The moving block of an indoor ball screw slide, 3,000 a year, takes 2,083 N down or sideways on a face 33 mm above the base, with four M5 on 30 x 30, two 4 H7 dowels on a 30 x 42 diagonal and, 1 mm lower, four M2 on 30 x 8. From base and middle, it rides on 3 mm balls at ±19.75, 12.5 and 17 up, 45 degree contact, which return at ±13.75, between rail walls 40 apart, over a floor at 8, and rises between lips 42.8 apart; end caps bring 2.58 pegs and M2.5 screws at ±15, 27.5 and 22.5 up. A right-hand screw, 10 mm diameter and lead, 23 up, pushes 148 N through 2.381 balls on a 10.5 circle over 1.5 turns, centred 13 off the middle, and a 3.5 mm U-tube below, run 13.35 up, legs 10.5 across by 15.4 along, is held by an 18 x 7 x 1 plate with two M2.5 screws 11.5 apart.

The load face is only 10 mm above the screw, so a separate 20 mm nut would leave no metal above it. The nut's groove is therefore cut in the block itself. Balls run on it inside and out, which calls for case-hardened 16MnCr5, milled from bar and ground on the tracks.

The body is 54 mm long, so about 15 balls a row share the load. It is 39 mm wide along the tracks, to wrap the balls, and 37.4 mm above. The grooves ease off by 0.02 mm between 3 and 0.6 mm from each end, then open to 0.25 mm at the end itself, and a ball takes up its load gradually.

Four pads carry the load beside the bore, 1.5 mm above the middle. The roof over the relieved part of the bore is only 1.75 mm thick, and nothing rests on it.

The return tube goes in from below, into a slot 3.6 mm wide. Its plate lands on the tube 0.1 mm before the pocket's floor, so it really clamps. The underside stays 1 mm off the rail.

The part in CadQuery (millimetres):

```python
"""Carriage."""

import math
import cadquery as cq

AXIS_Z = 23
PITCH = {2: 0.4, 2.5: 0.45, 2.6: 0.45, 3: 0.5, 5: 0.8}
TAP_DRILL = {2: 1.6, 2.5: 2.05, 2.6: 2.15, 3: 2.5, 5: 4.2}
DRILL_POINT = 140
PAST_TAP = 2  # pitches of drilled hole under a thread
PAST_REAMER = 0.8
LEAD_IN = 0.3
GUIDE_BALL = 3
RACE_R, RACE_PLAY, RACE_X, ROWS_Z = 1.56, 0.001, 19.75, (12.5, 17)
RACE_SHIFT = (RACE_R - GUIDE_BALL / 2 - RACE_PLAY) / math.sqrt(2)
CROWNING, CROWNING_L, RACE_MOUTH, RACE_MOUTH_L = 0.02, 3, 0.25, 0.6  # the carriage's grooves open toward both ends, so balls take up their load gradually
TURN_R, RETURN_D, RETURN_MOUTH = 3, 3.25, 0.15
TURN_X = RACE_X - TURN_R
RETURN_X = TURN_X - TURN_R
LEAD = 10
NUT_BALL = 2.381
BALL_CIRCLE, FLANK_R, FLANK_PLAY = 10.5, 1.3, 0.001  # a gothic arch, on which the balls bear at 45 degrees; their size grade sets the backlash
FLANK_END = 60  # from this angle on the flanks run straight out to the land, which eases their edges
FLANK_SHIFT = (FLANK_R - NUT_BALL / 2 - FLANK_PLAY) / math.sqrt(2)
NUT_BORE, NUT_TURNS, NUT_Y, NUT_END, NUT_RELIEF = 10.8, 1.5, -13, -1, 13.5
TUBE_D = 3.5
TUBE_BEND = 5.25
TUBE_Z = 13.35
TUBE_SLOT = 3.6
TUBE_MOUTH = 5
TUBE_SHIFT = 0.2  # each leg stands a little beyond its pickup, as the balls leave the groove at the lead angle
TUBE_SPAN = math.hypot(BALL_CIRCLE, NUT_TURNS * LEAD + 2 * TUBE_SHIFT)
TUBE_ANGLE = math.degrees(math.atan2(NUT_TURNS * LEAD + 2 * TUBE_SHIFT, BALL_CIRCLE))
TUBE_LEG = AXIS_Z - TUBE_Z
CLAMP_L = 18
CLAMP_W = 7
CLAMP_PITCH = 11.5
CLAMP_Z = TUBE_Z - TUBE_D / 2
CLAMP_NIP = 0.1  # the plate lands on the tube first, and its screws spring it down by this much
CLAMP_FLOOR = CLAMP_Z + CLAMP_NIP
CLAMP_PLAY = 0.3
CLAMP_THREAD_DEPTH = 3.8
BODY_L, BODY_W, BODY_BOTTOM, BODY_TOP = 54, 37.4, 9, 31.5
BELT_X, BELT_TOP = 19.5, 20  # the body is wider along its grooves, to wrap the balls
PAD_Z, PAD_X, PAD_Y, PAD_CHAMFER, FLAG_Z = 33, 9, 8, 1, 32
LOAD_GRID, LOAD_DEPTH = 30, 8
LOAD_DOWEL, LOAD_DOWEL_PITCH, LOAD_DOWEL_DEPTH = 4, 42, 2.5  # 4 H7, lapped to size after hardening
FLAG_PITCH, FLAG_DEPTH, FLAG_MOUTH = 8, 4, 0.8
CAP_SCREWS = [(side * 15, 22.5) for side in (-1, 1)]
CAP_THREAD_DEPTH = 5.5
PEGS = [(side * 15, 27.5) for side in (-1, 1)]  # far apart, they locate the caps and keep them from turning
PEG_HOLE = 2.5
PEG_HOLE_DEPTH = 2.5


def copies(tool, points):
    """The tool at each point of a workplane, its z along the workplane's normal."""
    return points.eachpoint(lambda loc: tool.val().moved(loc), True)


def both_sides(half):
    return half + [(-x, z) for x, z in reversed(half)]


def turned(outline):
    """A solid of revolution about z from (radius, z) points."""
    return cq.Workplane("XZ").polyline(outline).close().revolve(360, (0, 0, 0), (0, 1, 0))


def point_length(d):
    return d / 2 / math.tan(math.radians(DRILL_POINT / 2))


def drill_depth(m, depth):
    return depth + PAST_TAP * PITCH[m]


def drilled(d, depth, mouth=0):
    return turned([(0, 0.2), (d / 2 + mouth + 0.2, 0.2), (d / 2, -mouth), (d / 2, -depth), (0, -depth - point_length(d))])


def tapped(m, depth, mouth=0.2):
    """A blind thread down from z = 0, with a countersunk mouth and the tap drill's hole under it."""
    r, core, floor = m / 2, TAP_DRILL[m] / 2, drill_depth(m, depth)
    return turned([(0, 0.3), (r + mouth + 0.3, 0.3), (r, -mouth), (r, -depth), (core, -depth), (core, -floor), (0, -floor - point_length(2 * core))])


def pilot_drill(d):
    return round(d - 0.2, 1)


def reamed(d, depth):
    """A blind dowel hole down from z = 0, with a lead-in; the drill goes past the reamer."""
    r, core, floor = d / 2, pilot_drill(d) / 2, depth + PAST_REAMER
    return turned([(0, 0.2), (r + LEAD_IN + 0.2, 0.2), (r, -LEAD_IN), (r, -depth), (core, -depth), (core, -floor), (0, -floor - point_length(2 * core))])


def groove_section(plane):
    """Square to the helix, about the ball's centre: x runs across the groove, y along the screw's radius."""
    end = math.radians(FLANK_END)
    root = math.sqrt(FLANK_R ** 2 - FLANK_SHIFT ** 2) - FLANK_SHIFT
    across, deep = FLANK_R * math.sin(end) - FLANK_SHIFT, FLANK_R * math.cos(end) - FLANK_SHIFT
    land = across + deep / math.tan(end)
    return (
        cq.Workplane(plane)
        .moveTo(0, root)
        .radiusArc((across, deep), FLANK_R)
        .lineTo(land, 0)
        .lineTo(across, -deep)
        .radiusArc((0, -root), FLANK_R)
        .radiusArc((-across, -deep), FLANK_R)
        .lineTo(-land, 0)
        .lineTo(-across, deep)
        .radiusArc((0, root), FLANK_R)
        .close()
    )


def groove_turn():
    """One turn of the ball track about z, starting on +x at z = 0."""
    helix = cq.Wire.makeHelix(LEAD, LEAD, BALL_CIRCLE / 2)
    around = math.pi * BALL_CIRCLE
    start = cq.Plane((BALL_CIRCLE / 2, 0, 0), (0, -LEAD, around), (0, around, LEAD))
    return groove_section(start).sweep(helix, isFrenet=True)


def rows(shift=0):
    """(x, z) of the four ball rows, moved by shift in x and in z, along their contact lines toward the rail."""
    return [(side * (RACE_X + shift), z + way * shift) for side in (-1, 1) for z, way in zip(ROWS_Z, (1, -1))]


BODY_ARCS = rows(RACE_SHIFT)
RETURNS = [(side * RETURN_X, z) for side in (-1, 1) for z in ROWS_Z]


def tube_line(leg=TUBE_LEG):
    """The return tube's centre line: a U in the xz plane, open upward."""
    x = TUBE_SPAN / 2
    return (
        cq.Workplane("XZ")
        .moveTo(-x, leg)
        .lineTo(-x, TUBE_BEND)
        .tangentArcPoint((-x + TUBE_BEND, 0), relative=False)
        .lineTo(x - TUBE_BEND, 0)
        .tangentArcPoint((x, TUBE_BEND), relative=False)
        .lineTo(x, leg)
        .wire()
    )


def tube_room():
    """The slot and the two holes that take the return tube."""
    tube = cq.Workplane(origin=(-TUBE_SPAN / 2, 0, TUBE_LEG)).circle(TUBE_SLOT / 2).sweep(tube_line())
    inside = (
        cq.Workplane("XZ", origin=(0, 0, TUBE_LEG))
        .rect(TUBE_SPAN, 2 * TUBE_LEG)
        .extrude(TUBE_SLOT, both=True)
        .edges("|Y")
        .fillet(TUBE_BEND)
    )
    slot = (
        cq.Workplane(origin=(0, 0, TUBE_BEND))
        .slot2D(TUBE_SPAN + TUBE_SLOT, TUBE_SLOT)
        .extrude(BODY_BOTTOM - TUBE_Z - TUBE_BEND)
        .cut(inside)
    )
    mouth = cq.Workplane().slot2D(TUBE_SPAN + TUBE_MOUTH, TUBE_MOUTH).extrude(BODY_BOTTOM - TUBE_Z)
    return tube.union(slot).union(mouth)


def race_profile():
    """(radius, y) along one of the carriage's grooves: mouth, crowning, plain groove, and back."""
    end = [(RACE_R + RACE_MOUTH, BODY_L / 2), (RACE_R + CROWNING, BODY_L / 2 - RACE_MOUTH_L), (RACE_R, BODY_L / 2 - CROWNING_L)]
    return [(r, -y) for r, y in end] + end[::-1]


def make_carriage():
    half, rise = BODY_W / 2, PAD_Z - BODY_TOP
    carriage = (
        cq.Workplane("XZ")
        .polyline(both_sides([(BELT_X, BODY_BOTTOM), (BELT_X, BELT_TOP), (half, BELT_TOP), (half, PAD_Z), (PAD_X, PAD_Z), (PAD_X - rise, BODY_TOP)]))
        .close()
        .pushPoints(RETURNS)
        .circle(RETURN_D / 2)
        .pushPoints([(0, AXIS_Z)])
        .circle(NUT_BORE / 2)
        .extrude(BODY_L / 2, both=True)
        .edges("|X")
        .edges(">Z")
        .chamfer(PAD_CHAMFER)
    )
    race = turned([(0, -BODY_L / 2), *race_profile(), (0, BODY_L / 2)])
    carriage = carriage.cut(copies(race, cq.Workplane("XZ").pushPoints(BODY_ARCS)))
    flag = (
        cq.Workplane("YZ")
        .polyline(both_sides([(PAD_Y - PAD_Z + FLAG_Z, FLAG_Z), (PAD_Y, PAD_Z)]))
        .close()
        .extrude(half, both=True)
    )
    carriage = carriage.cut(flag)

    pads = cq.Workplane(origin=(0, 0, PAD_Z))
    dowels = [(side * LOAD_GRID / 2, side * LOAD_DOWEL_PITCH / 2) for side in (-1, 1)]
    flags = cq.Workplane(origin=(0, 0, FLAG_Z))
    carriage = (
        carriage
        .cut(copies(tapped(5, LOAD_DEPTH), pads.rarray(LOAD_GRID, LOAD_GRID, 2, 2)))
        .cut(copies(reamed(LOAD_DOWEL, LOAD_DOWEL_DEPTH), pads.pushPoints(dowels)))
        .cut(copies(tapped(2, FLAG_DEPTH, FLAG_MOUTH), flags.rarray(LOAD_GRID, FLAG_PITCH, 2, 2)))
    )

    return_mouth = turned([
        (0, -2 * RETURN_MOUTH),
        (RETURN_D / 2 - RETURN_MOUTH, -2 * RETURN_MOUTH),
        (RETURN_D / 2 + RETURN_MOUTH, 0),
        (0, 0),
    ])
    for end in (-1, 1):
        face = cq.Workplane(cq.Plane((0, end * BODY_L / 2, 0), (-end, 0, 0), (0, end, 0)))
        carriage = (
            carriage
            .cut(copies(tapped(2.5, CAP_THREAD_DEPTH), face.pushPoints(CAP_SCREWS)))
            .cut(copies(drilled(PEG_HOLE, PEG_HOLE_DEPTH, LEAD_IN), face.pushPoints(PEGS)))
            .cut(copies(return_mouth, face.pushPoints(RETURNS)))
        )

    # The nut: a relief behind it, its groove, the return tube's slot and the clamp's pocket
    carriage = carriage.cut(cq.Workplane("XZ", origin=(0, NUT_END, AXIS_Z)).circle(NUT_RELIEF / 2).extrude(-BODY_L))
    groove = groove_turn()
    for turn in range(-2, 2):
        start = cq.Workplane(cq.Plane((0, NUT_Y + turn * LEAD, AXIS_Z), (0, 0, -1), (0, 1, 0)))
        carriage = carriage.cut(copies(groove, start.pushPoints([(0, 0)])))
    carriage = carriage.cut(tube_room().rotate((0, 0, 0), (0, 0, 1), TUBE_ANGLE).translate((0, NUT_Y, TUBE_Z)))

    angle = math.radians(TUBE_ANGLE)
    clamp = cq.Workplane(cq.Plane((0, NUT_Y, CLAMP_FLOOR), (math.cos(angle), math.sin(angle), 0), (0, 0, -1)))
    pocket = clamp.slot2D(CLAMP_L + 2 * CLAMP_PLAY, CLAMP_W + 2 * CLAMP_PLAY, 90).extrude(CLAMP_FLOOR - BODY_BOTTOM)
    screws = [(0, side * CLAMP_PITCH / 2) for side in (-1, 1)]
    return carriage.cut(pocket).cut(copies(tapped(2.5, CLAMP_THREAD_DEPTH), clamp.pushPoints(screws)))


result = make_carriage()
```
